An embossing roller is made of aluminium drums on a steel shaft. One of these parts at each end clamps the drums. The same part serves both ends, and at one end it must also close the drum's bore against soapy water.
Datum: the end face of the row of drums.
- Shaft thread M35 x 1.5, from 11 mm inside the datum to at least 4.5 mm outside it, where the shaft's shoulder ends.
- The drum's end has a recess 70.8 mm across and 11 mm deep, with a 0.5 mm chamfer; the pattern's grooves start at 82 mm diameter.
- At one end the part bears on the drum itself. At the other it presses on the bore edge (35.5 mm) of a disc spring, which lies 7.4 mm inside the datum when loaded, and must not touch the drum.
- Clamping force 11.8 kN; turned by hand tools from the side.
- 4,000 needed each year.

It is a ring nut in C45 steel, turned and threaded in one chucking so that the clamping face is square to the thread, then blackened.

As little as 4.5 mm is free outside the drums, so most of the nut goes into the recess: a hub 8 mm long, with a flange of just 3 mm outside. Together they give 11 mm of thread. At the spring's end the 8 mm hub leaves the flange 0.6 mm off the drum, so all the force goes through the spring.

At the other end the flange carries the clamp. The hub is 69 mm across, nearly filling the recess, which keeps the flange's overhang to about 3.4 mm: 11,800 / (π x 69) x 3.4 x 6 / 3² = 123 MPa. A narrower hub would raise that. The flange is 80 mm across, inside the pattern's grooves. Two notches, 8 mm wide and 3.5 mm deep, take hook spanners.

The model, in CadQuery:

```python
"""Collar."""

import cadquery as cq

COLLAR_D, COLLAR_T = 80, 3  # the flange: it bears on the drum at one end, and stands clear at the other, where the hub presses on the disc spring
NUT_D = 35
NUT_HUB_D = 69
NUT_HUB = 8
NOTCH_W = 8
NOTCH_DEPTH = 3.5
NOTCH_R = 1.5

notches = (
    cq.Workplane("XY")
    .pushPoints([(COLLAR_D / 2, 0), (-COLLAR_D / 2, 0)])
    .rect(2 * NOTCH_DEPTH, NOTCH_W)
    .extrude(COLLAR_T)
    .edges("|Z")
    .fillet(NOTCH_R)
)

collar = (
    cq.Workplane("XY")
    .circle(NUT_HUB_D / 2)
    .extrude(-NUT_HUB)
    .faces(">Z")
    .workplane()
    .circle(COLLAR_D / 2)
    .extrude(COLLAR_T)
    .faces(">Z")
    .workplane()
    .hole(NUT_D)
    .cut(notches)
)

result = collar
```
